In a wafer robot's upper link this pulley sends the elbow motor's turn to the elbow, 1:1, over an S5M belt 15 mm wide. z = 0 is the top of the shaft's bearing.

- The other pulley has 55 teeth and guides the belt on both edges. The belt lies from z 44 to 59 and must lift off upward.
- Peak torque 12 N m, reversing all day, without play.
- Shaft 30 mm, ending at z 33; a key 4 mm wide and 20 long stands 1.5 mm out of it, centred at z 12. A locknut 45 mm across and 7 high seats at z 25, tightened to 50 N m.
- Only the bearing's inner ring may be touched, within 37 mm across.
- Screw heads on an 88 mm circle stand 5 mm high round the hub.
- A fixed line guide hangs into the middle from z 59.8, where it is 46 mm across, to z 35, where it is 25.
- 300 a year.

The nut sits 34 mm below the top of the belt, and a line guide hangs down toward it. So the pulley is a cup: a recess 60 mm wide and 34 deep, with the teeth round its rim and a 6 mm floor that the nut clamps.

The clamping carries the torque without play: at 50 N m the nut presses with about 50 / (0.2 × 0.03) = 8300 N, and with a friction of 0.15 at a radius of 16 mm the boss alone holds 20 N m. The key only backs it up. Alone it would see 12 / 0.015 = 800 N on 16 × 1.5 mm, 33 MPa.

Below the floor a 46 mm hub passes the screw heads, and a boss of 36.5 mm bears on the inner ring alone.

Fifty-five teeth match the other pulley; zero-backlash grooves hold both flanks of each tooth. The only flange is below, 92 mm across, so the belt lifts straight off. It is turned from 6061 bar, which keeps its inertia low, the teeth are milled and the keyway broached. Hard anodising protects the teeth from the belt.

The part in CadQuery (millimetres):

```python
"""Drive pulley."""

import cadquery as cq
from math import acos, atan2, cos, degrees, hypot, pi, radians, sin

SHAFT_BEARING = (30, 42, 7)
RING_BOSS = 36.5
KEY = (4, 20)
UPPER_Z = 686
UPPER_FLOOR = 5
BELT_PITCH = 5
ELBOW_BELT_W = 15
BELT_LAND = 0.48
GROOVE_W = 3.25
GROOVE_DEPTH = 2.05
GROOVE_TIP = 0.45
ELBOW_TEETH = 55
ELBOW_BELT_Z = 735
PULLEY_FLANGE = 92
DRIVE_PULLEY_FLOOR, DRIVE_PULLEY_RECESS, DRIVE_PULLEY_HUB = 716, 60, 46


def polar(r, angle, x=0, y=0):
    return x + r * cos(radians(angle)), y + r * sin(radians(angle))


def chamfered(profile):
    """The corners (diameter, z) of a turned outline; a third number breaks that corner."""
    out = []
    for before, here, after in zip([profile[-1], *profile], profile, [*profile[1:], profile[0]]):
        for d, z, *_ in (before, after) if len(here) > 2 else (here,):
            share = here[2] / hypot((d - here[0]) / 2, z - here[1]) if len(here) > 2 else 0
            out.append((here[0] + (d - here[0]) * share, here[1] + (z - here[1]) * share))
    return out


def half_section(profile):
    return cq.Workplane("XZ").polyline([(d / 2, z) for d, z in chamfered(profile)]).close()


def pitch_r(teeth):
    return teeth * BELT_PITCH / (2 * pi)


def tip_d(teeth):
    return round(2 * (pitch_r(teeth) - BELT_LAND), 2)


def groove_flank(teeth):
    """One side of the groove on +x: the centre of its round bottom, where that meets the tip radius, the middle of the tip radius, and where it meets the rim."""
    rim, g = tip_d(teeth) / 2, GROOVE_W / 2
    c = rim - GROOVE_DEPTH + g
    angle = degrees(acos((c ** 2 + (rim - GROOVE_TIP) ** 2 - (g + GROOVE_TIP) ** 2) / (2 * c * (rim - GROOVE_TIP))))
    x, y = polar(rim - GROOVE_TIP, angle)
    lean = degrees(atan2(y, x - c))
    return (c, 0), polar(g, lean, c), polar(GROOVE_TIP, (lean - 180 + angle) / 2, x, y), polar(rim, angle)


def groove(teeth, z0, z1):
    (c, _), (x0, y0), (xm, ym), (x1, y1) = groove_flank(teeth)
    return (
        cq.Workplane("XY", origin=(0, 0, z0))
        .moveTo(x0, y0)
        .threePointArc((c - GROOVE_W / 2, 0), (x0, -y0))
        .threePointArc((xm, -ym), (x1, -y1))
        .lineTo(x1 + 1, -y1)
        .lineTo(x1 + 1, y1)
        .lineTo(x1, y1)
        .threePointArc((xm, ym), (x0, y0))
        .close()
        .extrude(z1 - z0)
    )


def gaps(teeth, z0, z1):
    one = groove(teeth, z0, z1).val()
    return cq.Compound.makeCompound(
        [one.rotate(cq.Vector(0, 0, 0), cq.Vector(0, 0, 1), i * 360 / teeth) for i in range(teeth)]
    )


def standing(z0, *profile):
    return [(d, round(z - z0, 3), *edge) for d, z, *edge in profile]


HUB_TOP = UPPER_Z + UPPER_FLOOR
SHAFT_D = SHAFT_BEARING[0]
HUB_KEYWAY = SHAFT_D / 2 + 1.8


def keyway(height):
    return cq.Workplane("XY").box(HUB_KEYWAY, KEY[0], height, centered=(False, True, False))


ELBOW_TEETH_Z, DRIVE_PULLEY_TOP = ELBOW_BELT_Z - 1, ELBOW_BELT_Z + ELBOW_BELT_W
DRIVE_PULLEY = standing(HUB_TOP, (SHAFT_D, HUB_TOP, 0.3), (RING_BOSS, HUB_TOP), (RING_BOSS, HUB_TOP + 2), (DRIVE_PULLEY_HUB, HUB_TOP + 2, 0.5), (DRIVE_PULLEY_HUB, DRIVE_PULLEY_FLOOR - 6), (DRIVE_PULLEY_RECESS + 8, DRIVE_PULLEY_FLOOR - 6, 1),
                        (DRIVE_PULLEY_RECESS + 8, ELBOW_TEETH_Z - 2), (PULLEY_FLANGE, ELBOW_TEETH_Z - 2), (PULLEY_FLANGE, ELBOW_TEETH_Z, 0.5), (tip_d(ELBOW_TEETH), ELBOW_TEETH_Z), (tip_d(ELBOW_TEETH), DRIVE_PULLEY_TOP, 0.3),
                        (DRIVE_PULLEY_RECESS, DRIVE_PULLEY_TOP, 2), (DRIVE_PULLEY_RECESS, DRIVE_PULLEY_FLOOR), (SHAFT_D, DRIVE_PULLEY_FLOOR, 0.5))

result = (
    half_section(DRIVE_PULLEY)
    .revolve(360, (0, 0, 0), (0, 1, 0))
    .cut(cq.Workplane(obj=gaps(ELBOW_TEETH, ELBOW_TEETH_Z - HUB_TOP, DRIVE_PULLEY_TOP - HUB_TOP)))
    .cut(keyway(DRIVE_PULLEY_FLOOR - HUB_TOP))
)
```
